- Swinging base of a phone clamp on a toy remote. Datum: remote's middle, z from the table, y away from the pilot, flap shut.
- Hinge: y 31, z 26.1, between lugs at x ±11.8, on two knurled 2 mm pins that reach in to x ±4.2. It opens 150° onto a stop.
- The phone lies on its underside, z 24: 78 mm wide, 8.5 mm thick, 250 g. The near jaw shuts to y -38.4.
- Shut, the ledge hangs through an opening in the remote's face, x ±8.9 and y 15.7 to 27.8, over a circuit board whose top is at z 12.5.
- A cover slides above it, from z 27.1, by 23 mm toward -y. Its 4 mm pins start at (0, -8) and (0, 12), held from below by a plate 7.2 mm wide and 1.2 mm thick.
- Two springs draw the cover shut, anchored at (±13.2, 20), up to 6.7 N each.
- Open, the phone's weight turns the hinge with 87 N mm.
- 200,000 a year.

I use a 3 mm ABS plate, 22.6 mm wide, because it has to fit under the cover at z 27.1 and stay stiff with a slot down its middle. The slot is 47 mm long, and its ends stop the cover's pins after 23 mm. A shallow channel below it sinks the plate that holds the pins, so the phone lies flat.

The ledge stands at y 25.3, giving 63.7 mm to the jaw, and its lip leaves 9.6 mm for the phone. A window above the lip lets the mould form it without a slide.

Six openings save material. Beside them the phone's weight leaves about 60 N mm, and the springs' offset pull adds up to 80: on 11 mm³, 13 MPa.

Near the hinge a full-width strip bears on the stop, up to 3.8 mm from the pin, with 87/3.8 = 23 N. The pins press into bores 0.02 mm tight. Two plain side pins in the mould core them.

The part in CadQuery (millimetres):

```python
"""Holder flap. The phone lies on its underside and stands on its ledge. The holder's pins run in its slot, whose ends stop them."""

import math
import cadquery as cq

WALL, THIN, DRAFT, PIN_DRAFT, PLAY = 1.2, 1.0, 1.0, 0.6, 0.2
STUB = 4
GRIP = 0.04
REMOTE_TOP = 24
HOLDER_HALF = 16.2
HOLDER_ENDS = (-40.2, 27)
HOLDER_TOP = 28.2
HOLDER_PINS = [(0, -8), (0, 12)]
HOLDER_TRAVEL = 23
LEDGE_Y = 25.3
LEDGE_LIP = 14.4
LIP = 1.2
LIP_HALF = 8.5
FLAP_HALF = 11.3
FLAP_NEAR = -36.4
FLAP_TOP = 27
FLAP_Y = 31
FLAP_PIN = 2
FLAP_PIN_LENGTH = 12
KNUCKLE = 11.6
FLAP_Z, BARREL, FLAP_WINDOWS = (REMOTE_TOP + HOLDER_TOP) / 2, (HOLDER_TOP - REMOTE_TOP) / 2, range(-27, 16, 17)
SPRING_X = 13.2
SPRING_POSTS = (-30, 20)
SPRING_POST = 1.6


def lean(height, draft=DRAFT):
    return abs(height) * math.tan(math.radians(draft))


def section(width, length, r, by):
    """A rectangle with rounded corners, moved inward."""
    sketch = cq.Sketch().rect(width - 2 * by, length - 2 * by)
    return sketch.vertices().fillet(r - by) if r else sketch


def pad(x0, x1, y0, y1, z0, z1, r=0, draft=DRAFT, by=0):
    """A rectangular block from z0 to z1; it narrows toward z1 by the draft."""
    width, length = abs(x1 - x0), abs(y1 - y0)
    start = section(width, length, r, by)
    end = section(width, length, r, by + lean(z1 - z0, draft))
    return (
        cq.Workplane("XY", origin=((x0 + x1) / 2, (y0 + y1) / 2, z0))
        .placeSketch(start, end.moved(cq.Location(cq.Vector(0, 0, z1 - z0))))
        .loft(ruled=True)
    )


KEEPER_TOP = REMOTE_TOP + PLAY + WALL
KEEPER_HALF = 3.6
LEDGE_FOOT = LEDGE_LIP - 1.5
LEDGE_BACK = LEDGE_Y + 2.2

wide, near, far = HOLDER_HALF - 1.3, HOLDER_PINS[0][1] - HOLDER_TRAVEL, HOLDER_PINS[1][1]

# The flap's hinge seen from the side: flat from the ledge's back, and round behind the pin.
bend = BARREL - 0.01
barrel = (
    cq.Workplane("YZ", origin=(-KNUCKLE, 0, 0))
    .moveTo(LEDGE_BACK, REMOTE_TOP)
    .lineTo(FLAP_Y + BARREL - bend, REMOTE_TOP)
    .tangentArcPoint((bend, bend))
    .lineTo(FLAP_Y + BARREL, HOLDER_TOP - bend)
    .tangentArcPoint((-bend, bend))
    .lineTo(LEDGE_BACK, HOLDER_TOP)
    .close()
    .extrude(2 * KNUCKLE)
)

# The room over the lip, which the mould reaches through a window.
top = HOLDER_TOP + 1
slant = lean(top - LEDGE_LIP, PIN_DRAFT)
lip_window = (
    cq.Workplane("YZ", origin=(-LIP_HALF - 1, 0, 0))
    .polyline([
        (LEDGE_Y, LEDGE_LIP),
        (LEDGE_Y - LIP, LEDGE_LIP - 0.7),
        (LEDGE_Y - 2.6, LEDGE_LIP - 0.7),
        (LEDGE_Y - 2.6 - slant, top),
        (LEDGE_Y + slant, top),
    ])
    .close()
    .extrude(2 * LIP_HALF + 2)
    .intersect(pad(-LIP_HALF, LIP_HALF, LEDGE_Y - 5, LEDGE_Y + 5, LEDGE_LIP - 0.7, top, draft=-PIN_DRAFT))
)

keeper_channel = pad(
    -KEEPER_HALF, KEEPER_HALF, near - KEEPER_HALF, far + KEEPER_HALF, REMOTE_TOP, KEEPER_TOP + 0.1, r=1, by=-0.3
)

slot = (
    cq.Workplane("XY", origin=(0, (near + far) / 2, REMOTE_TOP))
    .rect(STUB + 0.3, far - near + STUB)
    .extrude(FLAP_TOP - REMOTE_TOP)
    .edges("|Z")
    .fillet(1.9)
)

spring_posts = (
    cq.Workplane("XY", origin=(0, 0, REMOTE_TOP + THIN))
    .pushPoints([(side * SPRING_X, SPRING_POSTS[1]) for side in (-1, 1)])
    .circle(SPRING_POST / 2)
    .extrude(FLAP_TOP - REMOTE_TOP - THIN)
)

flap = (
    pad(-FLAP_HALF, FLAP_HALF, FLAP_NEAR, LEDGE_BACK, REMOTE_TOP, FLAP_TOP, r=1)
    .union(pad(-wide, wide, SPRING_POSTS[1] + 2, LEDGE_BACK, REMOTE_TOP, FLAP_TOP))
    .union(pad(-wide, wide, SPRING_POSTS[1] - 1.8, LEDGE_Y, REMOTE_TOP, REMOTE_TOP + THIN))
    .union(spring_posts)
    .union(pad(-HOLDER_HALF, HOLDER_HALF, HOLDER_ENDS[1] + PLAY, FLAP_Y - BARREL - PLAY, REMOTE_TOP, HOLDER_TOP))
    .union(barrel)
    .union(pad(-LIP_HALF, LIP_HALF, LEDGE_Y - LIP - 0.1, LEDGE_BACK, REMOTE_TOP, LEDGE_FOOT, draft=PIN_DRAFT))
    .cut(lip_window)
    .cut(keeper_channel)
    .cut(slot)
)

for side in (-1, 1):
    for y in FLAP_WINDOWS:
        flap = flap.cut(
            pad(side * (KEEPER_HALF + 2), side * (FLAP_HALF - 2), y - 7.5, y + 7.5, FLAP_TOP, REMOTE_TOP, r=1)
        )
    pin_start = HOLDER_HALF - FLAP_PIN_LENGTH
    flap = flap.cut(
        cq.Workplane("YZ", origin=(side * pin_start, FLAP_Y, FLAP_Z))
        .circle((FLAP_PIN - GRIP / 2) / 2)
        .extrude(side * (KNUCKLE - pin_start))
    )  # the pins' knurls bite here

result = flap
```
